Two of these stand on a gripper's plate and couple it to a robot; that makes 1,600 a year. Heights are from the plate's face.

The post enters a 6.00 mm socket, 8.5 deep, and must locate the gripper within 0.02 mm. One of the two sockets is 0.1 mm longer on the line through both, to take up the posts' error of pitch. A fixed 3 mm pin stands on the socket's axis, from its floor up to 3.2 mm from the face. A hardened 4 mm ball, its centre 4.38 mm up under load, moves in from one side, from 5.05 to 3.71 mm off the post's axis. It must draw the post into the socket, even from 0.8 mm out, and pull with 86.5 N. Withdrawn, it must not touch the post. Twist adds 57.5 N sideways.

In the plate is a 4.50 mm hole, 3.7 deep. An M2.5 screw from behind reaches 1.3 mm above the face. A 1.5 mm pin, 2.7 mm off axis on the side away from the ball, sets the direction.

The ball strikes the same spot at every change, so the post is 440C: turned, milled, hardened and ground.

Only the root locates. A land 5.992 mm in diameter and 1.5 mm long leaves 0.008 mm of play; above it the post tapers to 5.94 mm, so it enters without jamming. It is 8.3 mm tall with a chamfered tip. A 4 mm bore, 6 mm deep, passes over the fixed pin. The withdrawn ball clears the post by 0.05 mm.

The seat is an 82° cone centred at 4.18 mm, 0.2 mm below the loaded ball. The ball therefore bears on the flank toward the tip and draws the post in. By area, the M2.5 screw is the smallest section in the pull: 86.5 N / 3.39 mm² = 26 MPa, before its preload.

The shank is 4.48 mm and 3 mm long, short of the hole's floor, so the shoulder seats. A notch takes the direction pin, and a 1.5 mm cross hole takes a gauge rod for aiming the seat.

The model, in build123d:

```python
"""Post."""

from math import cos, radians, sin, tan
from build123d import *

POST_X = 10
SOCKET_D = 6
AXIS_Z = -4.4  # the ball's axis lies so deep in the robot's side; on the post that is 4.4 up
LEAD = 0.2
BALL_D, BALL_IN = 4, 4.95  # withdrawn, the ball's centre lies so far from the axis of the piston that drives it; the post's axis lies POST_X from there
SLEEVE_BORE = 4.04
TRACK_R, RAMP_ANGLE, TAPER_ANGLE = 3, 16, 4  # the piston's round track, which pushes the ball in: an entry ramp, then a self-locking taper
KNEE = 4.3
LOCKED = 5.8
RAMP_X = BALL_IN - BALL_D / 2 + TRACK_R
KNEE_X = RAMP_X + KNEE * tan(radians(RAMP_ANGLE))
TAPER = tan(radians(TAPER_ANGLE))
BALL_LOCKED = KNEE_X + (LOCKED - KNEE) * TAPER - (TRACK_R - BALL_D / 2) / cos(radians(TAPER_ANGLE))
KEY_OFFSET = 2.7
KEY_HOLE_D = 1.55
POST_L, POST_NOSE_D, POST_NOSE, POST_TIP_D = 8.3, 4.9, 1, 4.4
POST_PLAY, POST_LAND, POST_END_D = 0.008, 1.5, 5.94  # a close land at the root locates it; beyond that it tapers
POST_D = SOCKET_D - POST_PLAY
POST_BORE_D, POST_BORE_DEPTH, CROSS_HOLE_D = 4, 6, 1.5
SHANK_D = 4.48
SHANK_L = 3
POST_SCREW_D = 2.5
SEAT_ANGLE, SEAT_OFFSET = 82, 0.2  # the seat lies short of the ball, so that the ball draws the post in
SEAT_Z = -AXIS_Z - (SLEEVE_BORE - BALL_D) / 2 - SEAT_OFFSET
SEAT_APEX = BALL_LOCKED - POST_X + (BALL_D / 2 + SEAT_OFFSET * cos(radians(SEAT_ANGLE / 2))) / sin(radians(SEAT_ANGLE / 2))
DOWN = (Align.CENTER, Align.CENTER, Align.MAX)


def turned(profile):
    """A round piece from its (radius, z) corners."""
    with BuildPart() as piece:
        with BuildSketch(Plane.XZ):
            Polygon(*profile, align=None)
        revolve(axis=Axis.Z)
    return piece.part


POST_BODY = [(POST_D / 2, 0), (POST_D / 2, POST_LAND), (POST_END_D / 2, POST_L - POST_NOSE)]
POST_TIP = [(POST_NOSE_D / 2, POST_L - (POST_NOSE_D - POST_TIP_D) / 2), (POST_TIP_D / 2, POST_L)]

floor = POST_L - POST_BORE_DEPTH
blank = turned([(POST_SCREW_D / 2, -SHANK_L), (SHANK_D / 2 - LEAD, -SHANK_L), (SHANK_D / 2, LEAD - SHANK_L), (SHANK_D / 2, 0), *POST_BODY, *POST_TIP,
                (POST_BORE_D / 2, POST_L), (POST_BORE_D / 2, floor), (POST_SCREW_D / 2, floor)])
with BuildPart() as post:
    add(blank)
    with Locations(Plane.YZ.offset(SEAT_APEX).shift_origin((SEAT_APEX, 0, SEAT_Z))):
        Cone(POST_D * tan(radians(SEAT_ANGLE / 2)), 0, POST_D, align=DOWN, mode=Mode.SUBTRACT)
        Cylinder(CROSS_HOLE_D / 2, 2 * POST_D, mode=Mode.SUBTRACT)
    with Locations((KEY_OFFSET, 0, 0)):
        Cylinder(KEY_HOLE_D / 2, SHANK_L, align=DOWN, mode=Mode.SUBTRACT)

result = post.part
```
